Datum: underside, on the axis; angles from +X.
- **Job:** closes a hand valve, guides its stem, and holds stops and lock. 6,000 a year.
- **Below:** a holder ring, 12.8 to 20.95 mm, takes 8 kN. A 12.75 pad rises to 0.65.
- **Body:** 21 mm bore up to 4.2; two dogs, 5.95 wide, at ±90°, up to 6.7 and 11.8 from the axis.
- **Nut:** bore 24, shoulder at 9.9, opening 20 above it.
- **Stem:** Tr16 x 4, threaded from 0.45 to 12.45, 7.95 shank; rises 1 mm in 90°, carries 420 N and must not blow out.
- **Stop pin:** 3 mm, on radius 7, tip at 23.7; stops at 120° and 210° under 3 N m.
- **Lock key:** 3.7 wide, from radius 7.7 outward, lower end at 24.4 when shut at -90°. It drops 8 mm, must stay down while turning to 0°, and clicks there.
- **Sleeve:** 20 mm bore; M3 screw at 90°, height 21.4.
- **Collar:** turns above 26.7.

Everything that must line up sits on one piece of 316, with spigot, thread and stem guide turned in one chucking.

- **Clamping:** a 20.95 mm spigot enters the body. A 23.7 mm flange, from 4.5 to 9.9, takes the nut. Two notches, 6 mm wide, fit the dogs.
- **Stem:** the thread runs from 1.5 to 11.2, between a 16.5 mm counterbore that clears the pad and a relief for the tool. The 8 mm guide above is 11 mm long, and the 16 mm thread cannot pass it.
- **Stops:** a sector of the top, from 5.3 mm off the axis out to the rim, is milled 3.2 mm deep, and its two ends stop the pin. At 3 N m the pin pushes with 430 N.
- **Lock:** a ring groove, 15 mm across and 8 high, lies under a 2 mm land. A 4 mm keyway through the land lets the key up when shut. Elsewhere the land holds it down, except at a 2.5 mm notch that takes only its tip: the click.
- **Sleeve:** a 3.1 mm pit receives the screw and sets the angle.

The part in CadQuery (millimetres):

```python
"""Bonnet."""

from math import cos, degrees, radians, sin
import cadquery as cq

EDGE = 0.3
FIT = 0.05
TURN = 90
DOG_W = 6
LEDGE_D, LEDGE_Z = 21, 25.2
FOIL = 0.1
FOILS = 2
HOLDER_H = 7.4
NUT_H = 18
NUT_SHOULDER = 14.5
BONNET_D, BONNET_H, BONNET_FLANGE_D, BONNET_FLANGE_TOP, SPIGOT_H = 20, 26.4, 23.7, 9.9, 4.5
NOTCH_FLOOR, NOTCH_TOP, NOTCH_R = 9.9, 8.3, 1.6
STEM_THREAD = 16
BONNET_THREAD_TOP, BONNET_RELIEF_D, BONNET_ROOF = 11.2, 16.5, 15.4
BONNET_MOUTH_H = 1.5  # counterbore into which the thrust pad rises, as it is wider than the thread's core
LOCK_TRAVEL, GROOVE_D, LAND_H = 8, 15, 2
GROOVE_TOP = BONNET_H - LAND_H
GROOVE_Z = GROOVE_TOP - LOCK_TRAVEL
KEYWAY_W = 4
KEYWAY_FLOOR = 7.4
DETENT_W, DETENT_Y = 2.5, -0.3
STOP_R, STOP_ANGLE, STOP_GAP_W, STOP_GAP_DEPTH = 7, 120, 3.4, 3.2
STOP_PIN_D = 3
STOP_INSET = degrees((STOP_GAP_W - STOP_PIN_D) / 2 / STOP_R)
STOP_ENDS = STOP_ANGLE + STOP_INSET, STOP_ANGLE + TURN - STOP_INSET
STEM_D = 8
SLEEVE_SCREW_Z = 8
SCREW_PIT_D = 3.1
SCREW_PIT_FLOOR = 6
CAP_LEDGE_Z = 2.1
Z_BODY = CAP_LEDGE_Z
Z_FOIL = Z_BODY + LEDGE_Z
Z_HOLDER = Z_FOIL + FOILS * FOIL
Z_BONNET = Z_HOLDER + HOLDER_H
Z_NUT = Z_BONNET + BONNET_FLANGE_TOP - NUT_SHOULDER
Z_SLEEVE = Z_NUT + NUT_H
Z_SLEEVE_SCREW = Z_SLEEVE + SLEEVE_SCREW_Z


def polar(radius, angle):
    return radius * cos(radians(angle)), radius * sin(radians(angle))


def section(*points):
    """Half section of a round piece, from (diameter, z) corners."""
    return cq.Workplane("XZ").polyline([(d / 2, z) for d, z in points]).close()


barrel, spigot = BONNET_D - FIT, LEDGE_D - FIT
bonnet = section(
    (BONNET_RELIEF_D, 0), (spigot - 2 * EDGE, 0), (spigot, EDGE), (spigot, SPIGOT_H), (BONNET_FLANGE_D, SPIGOT_H),
    (BONNET_FLANGE_D, BONNET_FLANGE_TOP), (barrel, BONNET_FLANGE_TOP), (barrel, GROOVE_Z), (GROOVE_D, GROOVE_Z),
    (GROOVE_D, GROOVE_TOP), (barrel, GROOVE_TOP), (barrel, BONNET_H - EDGE), (barrel - 2 * EDGE, BONNET_H),
    (STEM_D, BONNET_H), (STEM_D, BONNET_ROOF), (BONNET_RELIEF_D, BONNET_ROOF),
    (BONNET_RELIEF_D, BONNET_THREAD_TOP), (STEM_THREAD, BONNET_THREAD_TOP), (STEM_THREAD, BONNET_MOUTH_H),
    (BONNET_RELIEF_D, BONNET_MOUTH_H),
).revolve(360, (0, 0, 0), (0, 1, 0))

# Gap in the land, whose ends stop the pin
start, end = STOP_ENDS
gap = (
    cq.Workplane("XY", origin=(0, 0, BONNET_H))
    .moveTo(*polar(STOP_R, start))
    .lineTo(*polar(BONNET_D, start))
    .lineTo(*polar(BONNET_D, end))
    .lineTo(*polar(STOP_R, end))
    .threePointArc(polar(STOP_R, (start + end) / 2), polar(STOP_R, start))
    .close()
    .offset2D(STOP_GAP_W / 2)
    .extrude(-STOP_GAP_DEPTH)
)
bonnet = bonnet.cut(gap)

# Keyway for the lock slide, and the narrow notch in which its tip rests when the valve is open
keyway = (
    cq.Workplane("XY", origin=(0, -KEYWAY_FLOOR - BONNET_D / 2, GROOVE_Z))
    .box(KEYWAY_W, BONNET_D, BONNET_H, centered=(True, True, False))
)
detent = (
    cq.Workplane("XY", origin=(BONNET_D / 2, DETENT_Y, BONNET_H))
    .slot2D(BONNET_D - GROOVE_D + DETENT_W, DETENT_W)
    .extrude(-LAND_H - EDGE)
)
bonnet = bonnet.cut(keyway).cut(detent)

# Notches for the body's dogs
for side in (1, -1):
    notch = (
        cq.Workplane("XZ", origin=(0, -side * NOTCH_FLOOR, 0))
        .rect(DOG_W, 2 * NOTCH_TOP)
        .extrude(side * DOG_W)
        .edges("|Y")
        .fillet(NOTCH_R)
    )
    bonnet = bonnet.cut(notch)

# Pit for the screw that clocks the sleeve
pit = (
    cq.Workplane("ZX", origin=(0, SCREW_PIT_FLOOR, Z_SLEEVE_SCREW - Z_BONNET))
    .circle(SCREW_PIT_D / 2)
    .extrude(BONNET_D)
)
bonnet = bonnet.cut(pit)

result = bonnet
```
